- Front and left skin of a robot's tapered column; it also carries two sensor units. 100 a year.
- Datum: centre of the column's foot, x to the left, y rearward.
- Inside: a foot plate 186 mm square, z = 0 to 8, and a top plate 145 mm square, z = 599 to 607. A lid lies on the top plate.
- Back: a flat cover, 136 mm wide, with M3 screws at x = 61, z = 4, 202, 405 and 603. The first and last end in the plates, the others must end in this part.
- Left sensor pane: 126 mm high, 90 wide, centred at z = 494; M3 studs at 137 x 60 mm.
- Front pane: 84 mm high, 94 wide, centred at z = 95; studs at 95 x 64 mm.
- Right: a separate side wall. Three M3 screws, at z = 44, 301 and 558, hold it to an 18 mm angle of 1.5 mm sheet, which is welded behind this part's free front edge from z = 24 to 578.
- It must come off with the mast above and both plates in place.
- Knocks from trolleys and hands.

Front, left side and a rear return come from one blank of 1.5 mm 5052. The two bends follow the column's sloping corners, stiffen the tall walls and save a visible weld. The angle for the right wall is welded behind the front's free edge, which nothing else would hold; it ends short of both plates, so the cover can still slide left. It is then powder coated.

The return decides whether the cover can be removed. It reaches in to x = 54, which gives the back cover 14 mm to lie on. The foot plate's edge is at 93, so the cover moves about 40 mm to the left and is then free to go forward. A closed tube would have to pass over the mast.

The walls are 606.8 mm high and stop 0.2 mm under the lid. The lowest and highest back holes are 3.4 mm for screws into the plates; the middle two take clinch nuts, as nobody can hold a nut inside.

Each window is 0.6 mm larger than its pane, and the stud holes are 3 mm.

CAD program (build123d, mm):

```python
"""Column cover."""

import math
from functools import cache
from build123d import *

SEAM = 0.15  # half the gap where two flanges of one sheet meet
PLATE = 8
COVER, COLUMN_Z, COLUMN_TOP, FOOT_W, TOP_W, CAP_T = 1.5, 440, 1050, 190, 148, 3
RETURN_X = 54
BACK_SCREW_X = 61
ANGLE = 18
ANGLE_SCREW_Z = (44, 301, 558)
PANEL = (126, 90)
FRONT_PANEL = (84, 94)
SIDE_PANEL_Z, FRONT_PANEL_Z = 934, 535
CLEAR = {3: 3.4, 4: 4.5, 5: 5.5, 6: 6.6, 8: 9}
CLINCH = {3: (4.2, 6.3, 1.5), 4: (5.4, 7.9, 2), 5: (6.4, 8.7, 2)}
X, Y, Z = Vector(1, 0, 0), Vector(0, 1, 0), Vector(0, 0, 1)
SIDES = (1, -1)


def at(point, way=Z, across=None):
    """A place whose z points that way, and whose x points across."""
    return Plane(point, x_dir=across, z_dir=way).location


def square(dx, dy=None, z=0):
    return [Pos(sx * dx / 2, sy * (dx if dy is None else dy) / 2, z) for sx in SIDES for sy in SIDES]


def on(frames, spots, then=Location()):
    """Every spot in every frame."""
    return [frame * spot * then for frame in (frames if isinstance(frames, list) else [frames]) for spot in spots]


def flank(x0, z0, x1, z1):
    """Where a slanted face stands at a height."""
    return lambda z: x0 + (x1 - x0) * (z - z0) / (z1 - z0)


def mirrored(corners):
    return [(-x, y, z) for x, y, z in corners]


def both_sides(corners):
    return corners + mirrored(corners)[::-1]


COLLAR_Z = COLUMN_TOP - CAP_T - PLATE
COVER_H = COLUMN_TOP - CAP_T - COLUMN_Z - 0.2
cover_x = flank(FOOT_W / 2 - COVER, 0, TOP_W / 2 - COVER, COVER_H)
TAPER = (FOOT_W - TOP_W) / 2 / COVER_H
SIDE_SEATS = [at((s * cover_x(SIDE_PANEL_Z - COLUMN_Z), 0, SIDE_PANEL_Z - COLUMN_Z), (s, 0, TAPER), (-s * TAPER, 0, 1)) for s in SIDES]
FRONT_SEAT = at((0, -cover_x(FRONT_PANEL_Z - COLUMN_Z), FRONT_PANEL_Z - COLUMN_Z), (0, -1, TAPER), (0, TAPER, 1))
BACK_Z = (PLATE / 2, COVER_H / 3, 2 * COVER_H / 3, COLLAR_Z - COLUMN_Z + PLATE / 2)
BACK_SEATS = [at((s * BACK_SCREW_X, cover_x(z), z), (0, 1, TAPER), X) for z in BACK_Z for s in SIDES]
ANGLE_SEATS = [at((-cover_x(z), COVER + ANGLE - 7 - cover_x(z), z), (-1, 0, TAPER), Y) for z in ANGLE_SCREW_Z]


def panel_studs(size):
    return square(size[0] + 11, size[1] - 30)


def turned(*profile):
    """A body of revolution about z, from its (radius, z) outline."""
    with BuildPart(mode=Mode.PRIVATE) as body:
        with BuildSketch(Plane.XZ):
            Polygon(*profile, align=None)
        revolve(axis=Axis.Z)
    return body.part


def sink(tool, places):
    with Locations(*places):
        add(tool, mode=Mode.SUBTRACT)


def drill(places, d, depth):
    """Plain holes, from each place down its z."""
    sink(turned((0, 0), (d / 2, 0), (d / 2, -depth), (0, -depth)), places)


def window(places, length, width, depth, radius=1):
    with BuildPart(mode=Mode.PRIVATE) as tool:
        with BuildSketch():
            RectangleRounded(length, width, radius)
        extrude(amount=-depth)
    sink(tool.part, places)


def folded(facets, t):
    """Sheet, bent to an inside radius of one thickness wherever a facet shares a side with an earlier one. The metal lies on
    the side from which the first facet runs anticlockwise. Flanges that meet leave a seam."""
    def sides(corners):
        return list(zip(corners, corners[1:] + corners[:1]))

    facets, folds = [[Vector(p) for p in facet] for facet in facets], []
    for j, facet in enumerate(facets[1:], 1):
        i, a, side = next((i, a, s) for i in range(j) for a, s in enumerate(sides(facets[i])) if s in sides(facet) or s[::-1] in sides(facet))
        if side in sides(facet):
            facet.reverse()
        folds.append((i, a, j, sides(facet).index(side[::-1])))
    normals = [sum((p.cross(q) for p, q in sides(facet)), Vector()).normalized() for facet in facets]
    setbacks = [[SEAM if any(side[::-1] in sides(other) for other in facets) else 0 for side in sides(facet)] for facet in facets]
    bends = []
    for i, a, j, b in folds:
        start, end = sides(facets[i])[a]
        along, angle = (end - start).normalized(), normals[i].get_angle(normals[j])
        outward = normals[i].cross(normals[j]).dot(along) > 0
        setbacks[i][a] = setbacks[j][b] = (t if outward else 2 * t) * math.tan(math.radians(angle / 2))
        bends.append((along, angle, outward))
    flats = []
    for facet, normal, back in zip(facets, normals, setbacks):
        inward, flat = [normal.cross(q - p).normalized() for p, q in sides(facet)], []
        for k, corner in enumerate(facet):
            c = inward[k - 1].dot(inward[k])
            flat.append(corner + (inward[k - 1] * (back[k - 1] - back[k] * c) + inward[k] * (back[k] - back[k - 1] * c)) / (1 - c * c))
        flats.append(flat)
    with BuildPart(mode=Mode.PRIVATE) as sheet:
        for flat, normal in zip(flats, normals):
            extrude(Face(Wire.make_polygon(flat)), amount=t, dir=normal)
        for (i, a, j, b), (along, angle, outward) in zip(folds, bends):
            (p, q), (s, r), up = sides(flats[i])[a], sides(flats[j])[b], normals[i] * t
            start, end = p + along * max((r - p).dot(along), 0), q + along * min((s - q).dot(along), 0)
            section = Face(Wire.make_polygon([start, end, end + up, start + up]))
            revolve(section, Axis(start - up, along) if outward else Axis(start + up * 2, -along), angle)
    return sheet.part


def panel_ports(seats, size):
    window(on(seats, [Pos(0, 0, COVER)]), size[0] + 0.6, size[1] + 0.6, COVER)
    drill(on(seats, panel_studs(size), Pos(0, 0, COVER)), 3, COVER)


def column_wall(k, front):
    """One side with its return flange, and the front if asked for. Both walls slide off sideways, with the mast and both plates left in place."""
    low, high = cover_x(0), cover_x(COVER_H)
    fore, aft = [(low, -low, 0), (high, -high, COVER_H)], [(high, high, COVER_H), (low, low, 0)]
    facets = [both_sides(fore), fore + aft, [*aft, (RETURN_X, low, 0), (RETURN_X, high, COVER_H)]]
    screws = on(BACK_SEATS[k::2], [Pos(0, 0, COVER)])
    with BuildPart(mode=Mode.PRIVATE) as wall:
        add(folded(facets if front else [mirrored(facet) for facet in facets[1:]], COVER))
        panel_ports([SIDE_SEATS[k]], PANEL)
        if front:
            panel_ports([FRONT_SEAT], FRONT_PANEL)
        else:
            drill(on(ANGLE_SEATS, [Pos(0, 0, COVER)]), CLEAR[3], COVER)
        drill([screws[0], screws[-1]], CLEAR[3], COVER)
        drill(screws[1:-1], CLINCH[3][0], COVER)
    return wall.part


@cache
def make_column_cover():
    return column_wall(0, True)


result = make_column_cover()
```
